Sheets like this, stacked, form the stator and the outer body of a servo motor. Datum: the motor's axis, in mm.
- Rotor: 88.6 across, eight poles, 3000 rpm rated and 6000 at most (200 and 400 Hz).
- Twelve coils, one round each tooth, 31 turns of wire 1.5 across. They are wound in place with a 2.6 mm needle.
- Each tooth carries 18.2 mWb per metre of stack, the iron behind the slots 10.5.
- Four M8 tie screws at (31.5, 66) and every 90°.
- Four 4 mm spring pins at (71.5, 14) and every 90°, at least two of them biting in each sheet.
- The outside meets end shields 153 across their flats. At 45°, on radius 82.5, a 16 mm screw head must pass.
- 2,760,000 a year.

At 200 to 400 Hz the iron must be thin and low in loss: M400-50A, 0.5 mm. Nearly three million sheets a year pay for a progressive die, which punches slots, then bore, then outline.

The bore of 90 mm leaves 0.7 mm of air. Teeth 13 mm wide run at 18.2 / 13 / 0.97 = 1.4 T. Slots open by 3 mm, just enough for the needle, and reach out to 62.2 mm. The outline has lobes round the tie screws and valleys at 45°, 72.3 mm from the axis, which let the screw head by. The 10.1 mm left behind the slot there carries 10.5 / 10.1 / 0.97 = 1.1 T.

Tie holes are 8.5 mm, with 6.2 mm of metal outside them. The pin holes are punched to 4 mm, so that the sprung pins grip the cut edges.

The part in FreeCAD (millimetres):

```python
"""Stator lamination."""

import math

import FreeCAD as App
import Part
from FreeCAD import Vector

LOBE_X, LOBE_Y, LOBE_R, FLANK_ANGLE, VALLEY_R = 31.5, 66, 10.5, 26, 12
BODY_HALF = LOBE_Y + LOBE_R
EARTH_PIN_D = 4
EARTH_PIN_AT = (71.5, 14)
SHEET = 0.5
SLOTS = 12
BORE = 90
TOOTH_W = 13
SLOT_TOP = 46.5
SLOT_MOUTH = 3
SLOT_R = 0.5
SLOT_FLOOR, SLOT_DEEP = 61.1, 62.2  # along the tooth, and along the slot
TIE_PUNCH = 8.5  # friction between the clamped faces carries the torque, not the screws' shanks

ORIGIN, Z = Vector(0, 0, 0), Vector(0, 0, 1)


def turned(point, degrees):
    c, s = math.cos(math.radians(degrees)), math.sin(math.radians(degrees))
    return point[0] * c - point[1] * s, point[0] * s + point[1] * c


def ring(point, count, start=0):
    return [turned(point, start + 360 * k / count) for k in range(count)]


TIES = ring((LOBE_X, LOBE_Y), 4)
REAR_PINS, FRONT_PINS = ring(EARTH_PIN_AT, 2), ring(EARTH_PIN_AT, 2, 90)


def rounded_plate(corners, radii):
    """A plate of the sheet's thickness, each corner rounded to its radius (0 leaves it sharp)."""
    points = [Vector(x, y, 0) for x, y in corners]
    bends = []
    for k, (point, radius) in enumerate(zip(points, radii)):
        if radius == 0:
            bends.append((point,))
            continue
        back = (points[k - 1] - point).normalize()
        ahead = (points[(k + 1) % len(points)] - point).normalize()
        half = back.getAngle(ahead) / 2
        reach = radius / math.tan(half)
        middle = point + (back + ahead).normalize() * (radius / math.sin(half) - radius)
        bends.append((point + back * reach, middle, point + ahead * reach))
    edges = []
    for k, bend in enumerate(bends):
        edges.append(Part.LineSegment(bends[k - 1][-1], bend[0]).toShape())
        if len(bend) == 3:
            edges.append(Part.Arc(*bend).toShape())
    return Part.Face(Part.Wire(edges)).extrude(Z * SHEET)


def outline_corners():
    """Lobe, valley, lobe, and so on round the body."""
    c, s = turned((1, 0), FLANK_ANGLE)
    side, flat = LOBE_X * c + LOBE_Y * s + LOBE_R, BODY_HALF
    corner, valley = (side - flat * s) / c, side / (c + s)
    return [turned(p, 90 * k) for k in range(4) for p in ((flat, corner), (valley, valley), (corner, flat))]


def outline():
    """The body, before punching."""
    return rounded_plate(outline_corners(), [LOBE_R, VALLEY_R, LOBE_R] * 4)


HALF_PITCH = 180 / SLOTS


def flank(along_slot):
    """The point of a slot's side that lies so far out along the slot."""
    c, s = turned((1, 0), HALF_PITCH)
    return turned(((along_slot - TOOTH_W / 2 * s) / c, -TOOTH_W / 2), HALF_PITCH)


def slot_wall():
    """A slot along x: from under one tooth tip round its floor to under the other."""
    c, s = turned((1, 0), HALF_PITCH)
    knee = turned((SLOT_FLOOR, (SLOT_FLOOR * c - SLOT_DEEP) / s), HALF_PITCH)
    side = [flank(SLOT_TOP), turned((SLOT_FLOOR, -TOOTH_W / 2), HALF_PITCH), knee]
    return [*[(x, -y) for x, y in side], *side[::-1]]


def slot_corners():
    mouth = [(BORE / 2 - 2, SLOT_MOUTH / 2), (SLOT_TOP, SLOT_MOUTH / 2)]
    return [*[(x, -y) for x, y in mouth], *slot_wall(), *mouth[::-1]]


def slot():
    corners = slot_corners()
    return rounded_plate(corners, [SLOT_R if abs(y) > SLOT_MOUTH else 0 for x, y in corners])


def make_stator_lamination():
    # the bore's seam is turned into a slot, so that every tooth tip stays one face
    bore = Part.makeCylinder(BORE / 2, SHEET).rotated(ORIGIN, Z, HALF_PITCH)
    sheet = outline().cut(bore)
    one_slot = slot()
    punches = [one_slot.rotated(ORIGIN, Z, HALF_PITCH + 360 * k / SLOTS) for k in range(SLOTS)]
    punches += [Part.makeCylinder(TIE_PUNCH / 2, SHEET, Vector(x, y, 0)) for x, y in TIES]
    punches += [Part.makeCylinder(EARTH_PIN_D / 2, SHEET, Vector(x, y, 0)) for x, y in REAR_PINS + FRONT_PINS]
    return sheet.cut(punches).removeSplitter()


result = make_stator_lamination()
Part.show(result)
```
